Two quadcopter arms, 5 mm thick, meet on a 2.5 mm floor plate. This part lies on top of their roots and holds them down.

From the aircraft's centre, x forward, four M3 screws come up through floor and arms at (27, ±18) and (36, ±10). The inner pair carries on into 6 mm posts that stand on this part. Nothing stands over the outer pair, so those screws have to end here, and nobody can hold a loose nut once the body is closed.

Each arm is lifted by 25 N at a motor 111.5 mm from the centre line. A circuit board ends at x = 19.5, and a loop of wires reaches x = 26.5 within 4 mm of the centre line. Ahead, stay behind x = 43.5. Motor leads cross over the top, so edges must not cut them.

3,000 a year, for outdoor use.

With the floor plate, the clamp makes a sandwich round the arm roots. Lift tries to fold the two arms upward about the centre line, which squeezes the clamp and stretches the floor. With 2.5 mm sheet the two mid-planes are 7.5 mm apart, so the force is about 25 × 111.5 / 7.5 = 370 N. The clamp is some 11 mm long at the centre line, so that is about 13 MPa.

The sheet is aluminium 6061-T6, laser cut, drilled and anodised. It is ductile enough to take press nuts, which answer the closed body: the outer holes are 4.2 mm for standard M3 broaching nuts, with at least 2 mm of metal round them. A screw from below pulls the nut's flange onto the clamp. The inner holes are 3.2 mm, for the screws that go on into the posts.

The rear edge steps forward to x = 29 in the middle, clear of the wire loop. The corners are rounded in plan, and the cut edges must be deburred, because leads cross them.

The model, in CadQuery:

```python
"""Front clamp."""

import cadquery as cq

CLAMP_T = 2.5
ROOT_OUTER, ROOT_INNER = (27, 18), (36, 10)  # the two screws of the front left arm
M3_CLEAR = 3.2
PRESS_NUT_HOLE = 4.2
CLAMP_EDGE = [(40.5, 3, 3), (42.5, 13, 2), (28.8, 24.2, 3), (21.3, 19.7, 2.5), (23.8, 12.5, 3), (29, 4, 3)]


def both_sides(*spots):
    return [(x, side * y) for x, y in spots for side in (1, -1)]


def whole(half):
    """The corners of a figure that is symmetric about X, from those of its left half."""
    return [*half, *[(c[0], -c[1], *c[2:]) for c in reversed(half) if c[1]]]


def plate(corners, thickness):
    """A polygonal plate with rounded corners."""
    body = cq.Workplane("XY").polyline([(x, y) for x, y, _ in corners]).close().extrude(thickness)
    for x, y, r in corners:
        body = body.edges(cq.selectors.NearestToPointSelector((x, y, thickness / 2))).fillet(r)
    return body


nut = ROOT_OUTER
post = ROOT_INNER

result = (
    plate(whole(CLAMP_EDGE), CLAMP_T)
    .faces(">Z")
    .workplane(origin=(0, 0, 0))
    .pushPoints(both_sides(nut))
    .hole(PRESS_NUT_HOLE)
    .pushPoints(both_sides(post))
    .hole(M3_CLEAR)
)
```
